Each drive unit of our pipe crawler needs a spacer body that encloses its gears between the drive housing and the gear cover. We build 80 a year. Take the point midway between the axles as datum, x toward a wheel and y up.

The gears need 19 mm of depth from the housing's face, and the cover's own pocket gives 7 of it. Tip radii are 33.0 at (±60.5, 0), 19.8 at (±25.2, 16.2) and 7.4 at (0, 20.5). A 35 mm motor passes through at (0, 48).

M3 screws pass at (±16, 63), (±97, −11), (±58, 37) and (±17, −7.5), and 4 mm dowels at (±31, 41.5). Stay within x ±110 and y −43 to 75. A 60.3 mm pipe passes below, with its axis at (0, −46.2). Gear forces of up to 460 N go from cover to housing. The inside holds grease, and the outside gets rain.

The depth left over is 19 − 7 = 12 mm, so this is a 12 mm plate with the gear room cut right through. At 80 a year I mill it from 6061 and hard anodise it.

The room is five overlapping circles that follow the gears with 1 to 1.2 mm to spare, which keeps the grease near the teeth. The motor has its own 35.6 mm bore. The wall between that bore and the centre pinion's circle is only 1.1 mm, but it carries no load.

Outside, the plate follows the gears with about 3 mm of wall or more, and leaves 2.2 mm over the motor. Its underside arches to y = −13 in the middle and clears the pipe's crown by 3.1 mm. Both faces are flat, for metal-to-metal contact on sealant. The dowel holes are reamed to 4.02 mm, so the dowels locate the plate and take the gear forces while the screws only clamp. These holes are plugged for the anodising, as a hard coat 0.05 mm thick would close them to about 3.97 mm and keep the dowels out.

The part in build123d (millimetres):

```python
"""Gear case."""

from math import acos, atan2, cos, hypot, radians, sin, tan
from build123d import *

CLEAR = {3: 3.4, 4: 4.5, 5: 5.5, 6: 6.6, 8: 9.0}  # ISO 273 medium
SLIP = 0.02  # a reamer this much over, where a bought pin must slide in
WHEELBASE = 121
AXLE_U = WHEELBASE / 2
CASE_T = 12
WHEEL_MOTOR = (35, 60)
MOTOR_PLAY = 0.6
MOTOR_ROOM_D = WHEEL_MOTOR[0] + MOTOR_PLAY
MOTOR_V = 48
FINE = 0.5
COARSE = 0.8
Z_MOTOR, Z_INPUT, Z_PINION, Z_IDLER, Z_AXLE = 20, 90, 16, 48, 81
CENTRE_V = MOTOR_V - FINE * (Z_MOTOR + Z_INPUT) / 2


def apex(a, b, from_a, from_b):
    """The point at these distances from a and b, on the left of the line a to b."""
    span = hypot(b[0] - a[0], b[1] - a[1])
    way = atan2(b[1] - a[1], b[0] - a[0]) + acos((from_a**2 + span**2 - from_b**2) / (2 * from_a * span))
    return a[0] + from_a * cos(way), a[1] + from_a * sin(way)


def both(*points):
    """Each point and its mirror image across the middle line."""
    return [(side * p[0], *p[1:]) for p in points for side in (1, -1)]


IDLER_AT = apex((0, CENTRE_V), (AXLE_U, 0), COARSE * (Z_PINION + Z_IDLER) / 2, COARSE * (Z_PINION + Z_AXLE) / 2)
AXLES = both((AXLE_U, 0))
IDLERS = both(IDLER_AT)
MOTOR = [(0, MOTOR_V)]
TOWER = [(20.5, 68, 4.5), (20.5, 47.5, 6.5)]
LOBE = [(95, 25, 14), (102.5, -15, 6), (61, -49, 37), (18, -13, 12)]
CASE_OUTLINE = TOWER + [(45, 47.5, 8)] + LOBE
GEAR_CAVITY = [(*p, 34) for p in AXLES] + [(*p, 21) for p in IDLERS] + [(0, CENTRE_V, 8.6)]
TOWER_SCREWS = both((16, 63))
RIM_SCREWS = both((97, -11), (58, 37))
ARCH_SCREWS = both((17, -7.5))
COVER_DOWELS = both((31, 41.5))
DOWEL_D = 4
PZ = (0, 0, 1)


def at(point, way=PZ, x=None):
    return Location(Plane(origin=point, z_dir=way, x_dir=x))


def on_z(z, points):
    return [(p[0], p[1], z) for p in points]


def outline(corners):
    """A polygon through (u, v) or (u, v, corner radius)."""
    if sum(a[0] * b[1] - b[0] * a[1] for a, b in zip(corners, corners[1:] + corners[:1])) < 0:
        corners = corners[::-1]
    with BuildSketch() as sketch:
        Polygon(*[c[:2] for c in corners], align=None)
        for u, v, radius in (c for c in corners if len(c) > 2 and c[2]):
            fillet(sketch.vertices().sort_by_distance((u, v, 0))[0], radius)
    return sketch.sketch


def symmetric(half):
    return outline(half + [(-c[0], *c[1:]) for c in reversed(half)])


def discs(circles):
    with BuildSketch() as sketch:
        for u, v, radius in circles:
            with Locations((u, v)):
                Circle(radius)
    return sketch.sketch


def pad(sketch, start, end, along="Z", mode=Mode.ADD):
    """Extrudes a sketch along an axis. Its u, v are y, z along X; x, z along Y; x, y along Z."""
    plane = {"X": Plane.YZ.offset(start), "Y": Plane.XZ.offset(-end), "Z": Plane.XY.offset(start)}[along]
    extrude(sketch.moved(plane.location), amount=end - start, dir=plane.z_dir, mode=mode)


def pocket(sketch, start, end, along="Z"):
    pad(sketch, start, end, along, Mode.SUBTRACT)


def sink(profile, spots, way):
    """Cuts a round hole, given as (radius, depth) points, at each spot of a face that looks along way."""
    rim = Wire.make_polygon([(0, 0, 0), *((r, 0, -depth) for r, depth in profile), *([(0, 0, -profile[-1][1])] if profile[-1][0] else [])])
    cutter = Solid.revolve(Face(rim), 360, Axis.Z)
    add([cutter.moved(at(spot, way)) for spot in spots], mode=Mode.SUBTRACT)


def drill_end(d, depth):
    return [(d / 2, depth), (0, depth + d / 2 / tan(radians(59)))]


def drilled(spots, way, d, depth, blind=False):
    sink([(d / 2, 0), *(drill_end(d, depth) if blind else [(d / 2, depth)])], spots, way)


def reamed(spots, way, d, depth, blind=False):
    mouth = [(d / 2 + 0.3, 0), (d / 2, 0.3), (d / 2, depth)]
    pilot = round(20 * (d - 0.15)) / 20
    sink(mouth + ([(pilot / 2, depth), *drill_end(pilot, depth + 1)] if blind else []), spots, way)


with BuildPart() as case:
    pad(symmetric(CASE_OUTLINE), 0, CASE_T)
    pocket(discs(GEAR_CAVITY), 0, CASE_T)
    drilled(on_z(CASE_T, MOTOR), PZ, MOTOR_ROOM_D, CASE_T)
    drilled(on_z(CASE_T, TOWER_SCREWS + RIM_SCREWS + ARCH_SCREWS), PZ, CLEAR[3], CASE_T)
    reamed(on_z(CASE_T, COVER_DOWELS), PZ, DOWEL_D + SLIP, CASE_T)

result = case.part
```
